Both ends of an open toothed belt meet on a print head's carriage and have to be held there. The belt is T10, 25 mm wide, with a back 2 mm thick and teeth 2.5 mm high. Its back lies against a flat aluminium plate, 9.5 mm thick and 100 mm wide along the belt, which can be drilled and reached from the other side. Teeth face away from the plate. On that side there are 16.8 mm before passing screw heads on the arm. The drive pulls up to 480 N, either way, and reverses often. The belt must be able to come out for replacement. Volume is 20 pieces a year.

Friction alone would creep under a pull that keeps reversing, so the clamp holds the belt by its teeth. A block 100 mm long has ten grooves at 10 mm pitch, five for each end: 480 / 5 = 96 N a tooth from the drive. The belt's pretension comes on top at the tight end. It is commonly as high as the pull where a belt draws a carriage both ways, so that the other end never hangs slack: (480 + 480) / 5 = 192 N a tooth. Catalogues allow a T10 tooth 25 mm wide only about 125 N, but that is for running over pulleys. In the clamp the tooth stays seated, and 192 N on its root of 5.3 × 25 mm is 1.45 MPa in shear, where the belt's polyurethane bears some 20 MPa.

The belt runs in a channel 26 mm wide and 1.75 mm deep. Its back is 2 mm thick, so the screws squeeze it by 0.25 mm against the plate before the block seats. The grooves go 2.6 mm deeper, to 4.35 mm from the plate. Over a tooth the belt is 4.5 mm thick, so the teeth are squeezed too, by 0.15 mm. The grooves run out to 34 mm so that a round cutter leaves no corner under the belt.

The block is 63.5 × 12.7 mm 6061 flat bar, sawn and milled, and leaves about 4 mm to the passing screws. Four M5 threads on 60 × 44 mm stand outside the grooves. Their screws come through the plate from the far side, where a key can reach.

CAD program (build123d, mm):

```python
"""Belt clamp. It holds five teeth of each end of the belt."""

from build123d import *

DOWN = (Align.CENTER, Align.CENTER, Align.MAX)
BELT_W = 25
BELT_T = 2
PLATE_HALF = 50
CLAMP, CLAMP_SCREWS, CLAMP_SQUEEZE = (2 * PLATE_HALF, 63.5, 12.7), (60, 44), 0.25
CLAMP_GROOVE, BELT_PITCH = (5.5, 34, 2.6), 10  # for the teeth of a T10 belt, DIN 7721
CLAMP_SPOTS = [(x * CLAMP_SCREWS[0] / 2, y * CLAMP_SCREWS[1] / 2) for x in (-1, 1) for y in (-1, 1)]
CLAMP_CHANNEL, CLAMP_TEETH = (BELT_W + 1, BELT_T - CLAMP_SQUEEZE), CLAMP[0] // BELT_PITCH

with BuildPart() as clamp:
    Box(*CLAMP, align=DOWN)
    Box(CLAMP[0], *CLAMP_CHANNEL, align=DOWN, mode=Mode.SUBTRACT)
    with BuildSketch(), GridLocations(BELT_PITCH, 0, CLAMP_TEETH, 1):
        RectangleRounded(*CLAMP_GROOVE[:2], 2.4)
    extrude(amount=-CLAMP_CHANNEL[1] - CLAMP_GROOVE[2], mode=Mode.SUBTRACT)
    with Locations(*CLAMP_SPOTS):
        Hole(5 / 2)

result = clamp.part
```
